Behind the rear bearings of a router spindle, the motor's leads lie close to a screw head that spins at up to 21,000 rpm, and a cover must keep the two apart. From the bearing carrier's rear face, the bearings' 42 mm outer rings stand 1 mm inside and may slide back that far but no further, the 25 mm screw head stands 3 mm out and can move back with them, and the next part is 14 mm behind. The leads come out of a 7 mm hole centred 32 mm from the axis, three M3 threads lie on a 49 mm circle, the space is dry and free of cutting loads, and 1,500 covers a year are required.

No cutting load reaches the cover, so it is turned from aluminium 6061-T6 bar and drilled for three M3 screws.

It is a shallow cup, 56 mm across and 7 mm high. The lead hole's inner edge is 32 − 3.5 = 28.5 mm from the axis, so the 28 mm radius clears it by 0.5 mm. The recess is 36 mm across and 4.5 mm deep. That leaves 1.5 mm behind the spinning screw head, and still 0.5 mm if the bearings slide back their full 1 mm. The rim round the recess overlaps the 42 mm outer ring by 3 mm all round and so stops it there.

A 2.5 mm floor closes the cup between screw head and leads. The outer corner has a 0.8 mm chamfer, because the leads bend over it.

CAD program (CadQuery, mm):

```python
"""Bearing cover."""

import cadquery as cq

CLEAR = {3: 3.4, 4: 4.5, 5: 5.5}
CAP_EDGE = 0.8
COVER_D, COVER_L, COVER_ROOM_D, COVER_ROOM_L = 56, 7, 36, 4.5
COVER_CIRCLE = (49, 3, 0)
COVER_SCREW = 3

pcd, count, start = COVER_CIRCLE

cover = (
    cq.Workplane("XY")
    .circle(COVER_D / 2)
    .extrude(COVER_L)
    .faces(">Z")
    .edges()
    .chamfer(CAP_EDGE)
)
room = cq.Workplane("XY").circle(COVER_ROOM_D / 2).extrude(COVER_ROOM_L)
screws = (
    cq.Workplane("XY")
    .polarArray(pcd / 2, start, 360, count)
    .circle(CLEAR[COVER_SCREW] / 2)
    .extrude(COVER_L)
)

result = cover.cut(room).cut(screws)
```
